Design the sheet for a servo motor's stator stack, 110 mm long, whose edges are also the motor's outer wall. Inside it turns an eight-pole rotor of 77 mm, needing at least 0.4 mm of air, at up to 3000 rpm and with 1.1 mWb a pole. The winding has 36 lap coils; each slot takes two coil sides, together 60 wires of 0.71 mm, within 0.35 mm insulation. On a 123 mm circle pass four M5 tie bolts, at 22.5° from the side axis and every 90° on, and four 5 mm spring pins midway between them. The outline must stay in a 130 mm square and leave room for 13 mm screw heads on the diagonals, 72.5 mm from the axis. We use 4.4 million sheets a year.

At 3000 rpm eight poles make 200 Hz, which 0.5 mm M400-50A sheet handles at a moderate price. Millions of sheets pay for a progressive die.

An octagon 126 mm across flats fits the square, and its diagonal flats lie at 63 mm, inside the screw heads' 66 mm. Its corners give the bolts and pins their iron. Between these holes and the slots about 4.8 mm remains, which half a pole's flux loads to some 1.0 T.

The bore is 78 mm, for 0.5 mm of air. Teeth are parallel and 3.2 mm wide, so their flux density stays even along their length, about 1.1 T at the peak without current. The slots widen from 3.9 to 6.2 mm and reach a radius of 54 mm. Their 2 mm mouths let single wires in. Bolt holes are 5.2 mm; pin holes are 5 mm, so the sprung pins grip every sheet they pass.

The part in build123d (millimetres):

```python
"""Stator lamination."""

import math
from build123d import *

BODY_AF, BODY_CORNER = 126, 1.5
LAMINATION_T = 0.5
TIE_CIRCLE = 123
TIE_ANGLE = 22.5
TIE_HOLE = 5.2
DOWEL_ANGLE = 67.5
DOWEL_D = 5
STATOR_BORE, SLOTS, TOOTH_W = 78, 36, 3.2
SLOT_MOUTH, SLOT_NECK, SLOT_TOP, SLOT_FLOOR, SLOT_CORNER = 2, 39.9, 40.7, 54, 0.55


def tan(angle):
    return math.tan(math.radians(angle))


def octagon(across, corner, z=0):
    with BuildSketch(Plane.XY.offset(z)) as outline:
        RegularPolygon(across / 2, 8, major_radius=False, rotation=22.5)
        fillet(outline.vertices(), corner)
    return outline.sketch


SLOT_LEAN = 180 / SLOTS


def slot_half(radius, inset=0):
    """Half the width of a slot between parallel teeth."""
    return radius * tan(SLOT_LEAN) - (TOOTH_W / 2 + inset) / math.cos(math.radians(SLOT_LEAN))


SLOT_SIDE = [(STATOR_BORE / 2 - 1, SLOT_MOUTH / 2), (SLOT_NECK, SLOT_MOUTH / 2), (SLOT_TOP, slot_half(SLOT_TOP)), (SLOT_FLOOR, slot_half(SLOT_FLOOR))]


def mirrored(side):
    return [(x, -y) for x, y in side] + side[::-1]


with BuildSketch() as slot:
    Polygon(*mirrored(SLOT_SIDE), align=None)
    fillet(slot.vertices().group_by(Axis.X)[-1], SLOT_CORNER)
with BuildPart() as lamination:
    with BuildSketch():
        add(octagon(BODY_AF, BODY_CORNER))
        Circle(STATOR_BORE / 2, mode=Mode.SUBTRACT)
        with PolarLocations(0, SLOTS):
            add(slot.sketch, mode=Mode.SUBTRACT)
        with PolarLocations(TIE_CIRCLE / 2, 4, TIE_ANGLE):
            Circle(TIE_HOLE / 2, mode=Mode.SUBTRACT)
        with PolarLocations(TIE_CIRCLE / 2, 4, DOWEL_ANGLE):
            Circle(DOWEL_D / 2, mode=Mode.SUBTRACT)
    extrude(amount=LAMINATION_T)

result = lamination.part
```
